Under each side of a vacuum oven's chamber, a rail ties two legs and two castors into one stiff frame.

**Requirements** (mm; x back from the cabinet's front, y from the rail's centreline)

- It lies on the cabinet floor, whose front flange ends at x 3.5.
- Two legs, 70 wide, stand on it and must be joined to it. Their feet cover x 10 to 76 and 314 to 380; their uprights stand at x 76 and 380.
- M10 castor stems pass through floor, rail and feet at x 26 and 350, 10 outboard of the centreline. The wheels trail 24 from their stems and swivel all the way round.
- One part must serve the left and right sides.
- Oven and work weigh 135 kg; take 330 N down through each leg.
- Room: 48 towards the middle, where a cable tie mount and electrical units stand, and 82 outward, to the tips of the cabinet's side screws.
- Two per oven, 600 a year.

The legs don't stand over the castors, so the rail has to work as a beam. With 330 N on each leg, the front castor carries 330 × (274 - 30) / 324 = 249 N. It stands 50 mm ahead of the leg, which gives 12.4 N·m. The wheels trail 24 mm, though, and it is worst when all of them swing forward: the rear castor then carries 330 × (74 + 378) / 324 = 460 N, and the rail sees 330 × 0.030 + 460 × 0.024 = 20.9 N·m at its stem.

I fold 3 mm 304 stainless into a channel 25 mm high. Across the two 11 mm holes at that stem its section modulus is about 940 mm³, so it sees 22 MPa. A flat strip of the same width and thickness has 82 mm³ there and would see 256 MPa, with about a hundredth of the stiffness.

The channel is 70.4 mm wide inside. Each leg drops in with 0.2 mm at either side, and the walls locate it and give the weld an edge. At 380 mm long, the rail supports both feet over their full length.

Each castor position has two 11 mm holes, 10 mm either side of the centreline. Only the outboard one is used, so the same piece fits left and right. It is laser-cut and folded twice.

The model, in CadQuery:

```python
"""Base rail. Here x runs from its middle, which lies 198 behind the cabinet's front."""

import cadquery as cq

LEG_T = 3
M10_CLEAR = 11
WELD_GAP = 0.2
RIB_X = (76, 380)
LEG_W = 70
STEM_X = (-50, -30)
STEM_Y = 10
RAIL_X, RAIL_L, RAIL_H, CASTOR_X = 198, 380, 25, [x + ahead for x, ahead in zip(RIB_X, STEM_X)]

width = LEG_W + 2 * (LEG_T + WELD_GAP)

inside = (
    cq.Workplane("XY", origin=(0, 0, LEG_T))
    .box(RAIL_L, width - 2 * LEG_T, RAIL_H - LEG_T, centered=(True, True, False))
    .edges("|X and <Z")
    .fillet(LEG_T)
)

holes = (
    cq.Workplane("XY")
    .pushPoints([(x - RAIL_X, y) for x in CASTOR_X for y in (-STEM_Y, STEM_Y)])  # it serves either side
    .circle(M10_CLEAR / 2)
    .extrude(LEG_T)
)

result = (
    cq.Workplane("XY")
    .box(RAIL_L, width, RAIL_H, centered=(True, True, False))
    .edges("|X and <Z")
    .fillet(2 * LEG_T)
    .cut(inside)
    .cut(holes)
)
```
